Design one planet gear to serve the first two stages of a rover's wheel drives. There are three to a stage and six drives to a vehicle, so we need 72 a year.

It runs between a sun of 18 teeth and a fixed ring of 90, both of module 0.6 with a 20 degree pressure angle. Its pin stands 16.2 mm from the drive's axis. On the pin runs a bought needle bearing with a thin drawn cup, 12 mm outside and 8 wide; the cup takes its final shape from the bore that it is pressed into. Between the thrust washer on one side and the carrier on the other there are at least 8.8 mm.

In the slower stage each tooth contact carries up to 230 N. In the faster one the planet spins on its pin at 1,900 rpm. Both directions are used, in grease.

Sun and ring leave no choice of teeth: (90 − 18)/2 = 36, which also fits the pin's place, 0.6 × (18 + 36)/2 = 16.2 mm.

The width is 8 mm, equal to the bearing, and leaves at least 0.8 mm of float. At 230 N the tooth root sees 230 / (8 × 0.6 × 0.38) = 126 MPa. A planet's teeth are pushed by the sun on one flank and by the ring on the other, so this stress reverses every turn. That calls for a hard skin on a tough core. The teeth are only 0.9 mm thick, so the case on the 16MnCr5 is kept to 0.15 mm.

Between the 20.1 mm root circle and the bore 4 mm of steel remain to support the cup. The bore is ground after hardening to 11.985 mm, since any distortion left there would pass into the bearing. The blank is turned and then hobbed.

The part in CadQuery (millimetres):

```python
"""Planet."""

import math
import cadquery as cq

MODULE = 0.6
PLANET_TEETH = 36
BACKLASH = 0.04
PLANET_W = 8
NEEDLE_OD = 12
PLANET_BORE = NEEDLE_OD - 0.015


def polar(r, degrees):
    return r * math.cos(math.radians(degrees)), r * math.sin(math.radians(degrees))


def flank(teeth, inner, outer, thin, count, module):
    """Points (radius, degrees off the tooth's middle) up a 20 degree involute; below its base circle it runs radially."""
    pitch = module * teeth / 2
    base = pitch * math.cos(math.radians(20))
    involute = lambda r: math.sqrt(max(r / base, 1) ** 2 - 1) - math.acos(min(base / r, 1))
    half = (math.pi * module / 2 - thin) / (2 * pitch) + involute(pitch)
    radii = [inner + (outer - inner) * k / (count - 1) for k in range(count)]
    return [(r, math.degrees(half - involute(r))) for r in radii]


def tooth_outline(teeth, inner, outer, thin, count, module=MODULE, turn=0):
    side = flank(teeth, inner, outer, thin, count, module)
    tooth = [(r, -a) for r, a in side] + side[::-1]
    return [polar(r, turn + a + 360 * k / teeth) for k in range(teeth) for r, a in tooth]


def gear(teeth, width):
    pitch = MODULE * teeth / 2
    outline = tooth_outline(teeth, pitch - 1.25 * MODULE, pitch + MODULE, BACKLASH, 4)
    return cq.Workplane("XY").polyline(outline).close().extrude(width)


width = PLANET_W

wheel = (
    gear(PLANET_TEETH, width)
    .faces(">Z")
    .workplane(origin=(0, 0, width))
    .hole(PLANET_BORE)
)

result = wheel
```
